- Closes the rearmost field of the band above a cabinet's side doors. It is never opened.
- The field is 1,695 wide and 380 high, framed by a corner post, a short post, a header below and a roof rail above.
- Its face is flush with those members.
- It is fixed from inside, with no marks on the face.
- Up to 30 deep.
- Load: its own weight, and a hand against it.
- Must look flat.
- One for each long side, 40 a year.

A flat sheet this long would drum and show waves, and it would offer only an edge for fixing. So I fold all four sides back into a shallow pan, 25 mm deep. The flanges stiffen the edges and lie against the frame, where short stitch welds from inside don't reach the face.

The pan is 1,694 mm wide, 0.5 mm clear at each end. It is 378 mm high, because the header and the roof rail are already welded in place when it goes in. A pan as high as the 380 mm field would have no clearance between them: folded slightly over size, it wouldn't go in, or its face would bow when it was forced. The 2 mm leaves 1 mm at the top and at the bottom, which the stitch welds bridge.

It is 2 mm DC01, which folds cleanly to a 2 mm inside radius. Each flange stops 4 mm short of the corners, so the bends don't collide and no corner needs welding. Laser and press brake make it without special tools, and it is painted with the frame.

CAD program (build123d, mm):

```python
"""Far band panel."""

from build123d import *

WIDTH, LENGTH, HEIGHT = 2600, 5300, 2700
BASE_H = 200
POST_X = 50
POST_Y = 100
SHEET = 2
OPENING_H = 2000
HEADER_H = 40
RAIL_H = 80
MULLION = 40
HEADER_Z = BASE_H + OPENING_H
BAND_H = HEIGHT - RAIL_H - HEADER_Z - HEADER_H
BAND_POST = 50
BAND_POST_X = 1245
SIDE_W = 760
SIDE_FIRST = 300
SIDE_PITCH = SIDE_W + MULLION
SIDE_Y = [SIDE_FIRST + SIDE_W / 2 + SIDE_PITCH * k for k in range(6)]
MULLION_Y = [y + SIDE_PITCH / 2 for y in SIDE_Y[:-1]]
DOOR_D = 25


def block(x0, x1, y0, y1, z0, z1, mode=Mode.ADD):
    with Locations(((x0 + x1) / 2, (y0 + y1) / 2, (z0 + z1) / 2)):
        Box(abs(x1 - x0), abs(y1 - y0), abs(z1 - z0), mode=mode)


def folded(points, t, plane, r=None):
    """The section of a folded sheet from its middle line; the inner radius is one thickness unless r is given."""
    with BuildSketch(plane) as face:
        with BuildLine():
            FilletPolyline(*points, radius=(r or t) + t / 2)
        trace(line_width=t)
    return face.sketch


def pan(w, h, depth, sides="LRTB", t=SHEET, flange_l=None):
    """A sheet with its outer face on z = 0 and flanges folded inward at the left, right, top and bottom."""
    x0, x1, y0, y1 = (s * (size / 2 - 2 * t * (side in sides)) for s, size, side in ((-1, w, "L"), (1, w, "R"), (-1, h, "B"), (1, h, "T")))
    with BuildPart() as p:
        block(x0, x1, y0, y1, -t, 0)
        for side in sides:
            s = 1 if side in "RT" else -1
            half, plane, length = (w / 2, Plane.XZ.offset(-(y0 + y1) / 2), y1 - y0) if side in "LR" else (h / 2, Plane.YZ, flange_l or x1 - x0)
            fold = [(s * (half - 3 * t), -t / 2), (s * (half - t / 2), -t / 2), (s * (half - t / 2), -depth)]
            extrude(folded(fold, t, plane), length / 2, both=True)
    return p.part


BAND_POSTS = {"front": [BAND_POST_X], "rear": [WIDTH / 2], "left": MULLION_Y[1::2], "right": MULLION_Y[1::2]}


def band_fields(wall):
    """From and to of each opening in a wall's top band."""
    first, last = (POST_X, WIDTH - POST_X) if wall in ("front", "rear") else (POST_Y, LENGTH - POST_Y)
    edges = [first, *(post + s * BAND_POST / 2 for post in BAND_POSTS[wall] for s in (-1, 1)), last]
    return list(zip(edges[::2], edges[1::2]))


wall = "left"
k = 2

start, end = band_fields(wall)[k]

result = pan(end - start - 1, BAND_H - 2, DOOR_D)  # 0.5 clear at each end, 1 at the top and the bottom
```
